A soft lithium-polymer pack, 27 × 48 × 15 mm, lies taped to the floor of a battery case that is 29.4 × 61.4 mm inside. Above it, 19.8 mm from the floor, hangs a circuit board with solder tails and with screw heads that stand 1.8 mm down. We need one piece a year that keeps these off the pack, leaves it 1.5 mm to swell upward and stops it from sliding lengthwise. Measured from the pack's centre, screw bosses 6.8 mm wide and 2.2 mm high rise from the floor at (0, −28.1) and (−8, 28.1) and reach in to 25 mm. On each boss stands a round pillar of the lid, 4.4 mm thick, which runs up past the board. The socket and plug for the pack's wires hang from the board at (8.6, 28.1 − 0.5 = 27.6); they are 10 mm wide, 3.8 mm lengthwise, and end 11.7 mm above the floor. The pack's wires leave at (−4, 24), about 1.5 to 4 mm above the floor. The board may hold the piece down.

A bridge does all three jobs. Its roof lies 15 + 1.5 = 16.5 mm above the floor and is 1 mm thick, so its top at 17.5 mm stays 0.5 mm under the screw heads. Its end legs, also 1 mm, stand 0.3 mm from the pack and act as its stops. The long sides are open.

The legs in turn lean on the lid's pillars, which stand 28.1 − 2.2 − 25.3 = 0.6 mm beyond them. At the wires' end, a leg over the full width would meet the socket and plug first, after 27.6 − 1.9 − 25.3 = 0.4 mm, so a pack that comes off its tape would push on its own connector. That leg is therefore cut away over its full height, with the 1 mm of roof above it, from x = 2.5 mm out to the +X side. What is left of it still stands between the pack and the pillar, and reaches past the pack's middle, so that the pack lies flat against it. The pack then stops 25.7 − 24 − 0.3 − 0.6 = 0.8 mm short of the connector. As the pillar stands 8 mm off the middle, a push can also turn the guard until its sides meet the walls, by 0.7 / 50.6 = 0.014. That brings the pack's corner 21.6 × 0.014 = 0.3 mm nearer, and 0.5 mm is left.

Outside it is 28.7 × 50.6 mm, with 0.35 mm of play to each side wall. Each leg has a gap 7 mm high: one is 13.4 mm wide and in the middle, the other runs out at one side. The gaps clear the bosses, which reach under the legs, and one of them lets the wires out.

Four pegs of 1.6 mm rise from the roof to 0.1 mm below the board, so the closed box holds the guard down without screws or glue. For one piece with thin walls and pegs, PA12 powder printing is the simple choice; it also insulates.

CAD program (FreeCAD, mm):

```python
"""Cell guard."""

import FreeCAD as App
import Part
from FreeCAD import Vector

M = 8.0                                   # a unit of length for places and cuts
PLAY = 0.1                                # from the pegs' tips to the board
WALL = 1.2
BOX_W = 31.8
BOX_FLOOR = 3.2
BOX_BOARD_Z = 23.0
BOX_SCREWS = [(0, -28.1), (-M, 28.1)]
CELLS, CELL_SWELL, GUARD_T = (27.0, 48.0, 15.0), 1.5, 1.0
LEG_END = 2.5                             # the leg at the wires' end stops here, 1.1 beside the pack's connector


def block(x, y, w, l, z0, z1):
    """A block about (x, y), w by l."""
    return Part.makeBox(w, l, z1 - z0, Vector(x - w / 2, y - l / 2, z0))


def post(x, y, d, z0, z1):
    """A round boss or hole about (x, y)."""
    return Part.makeCylinder(d / 2, z1 - z0, Vector(x, y, z0))


def grid_points(nx, ny):
    return [(M * (i - (nx - 1) / 2), M * (j - (ny - 1) / 2)) for i in range(nx) for j in range(ny)]


GUARD_W, GUARD_L, GUARD_H = BOX_W - 2 * (WALL + 0.35), CELLS[1] + 2 * (GUARD_T + 0.3), CELLS[2] + CELL_SWELL + GUARD_T


def guard_gaps():
    """The ways through the guard's legs for the screws' bosses and the pack's wires."""
    return [block(x, y, 13.4, 2 * M, 0, 7) for x, y in BOX_SCREWS]


def make_cell_guard():
    """A bridge over the cell pack. Its legs are the pack's end stops; its roof keeps the board's solder tails and screw heads off the pouch and leaves it room to swell.
    Four pegs reach up to the board, which holds it down"""
    guard = block(0, 0, GUARD_W, GUARD_L, 0, GUARD_H)
    guard = guard.cut(block(0, 0, 2 * GUARD_W, GUARD_L - 2 * GUARD_T, 0, GUARD_H - GUARD_T))
    for gap in guard_gaps():
        guard = guard.cut(gap)
    guard = guard.cut(block(LEG_END + M, GUARD_L / 2, 2 * M, 2 * GUARD_T, 0, GUARD_H + 1))    # so that a sliding pack meets the lid's pillar, not its connector
    pegs = [post(2.8 * x, 4 * y, 1.6, GUARD_H, BOX_BOARD_Z - BOX_FLOOR - PLAY) for x, y in grid_points(2, 2)]
    return guard.multiFuse(pegs).removeSplitter()


result = make_cell_guard()
Part.show(result)
```
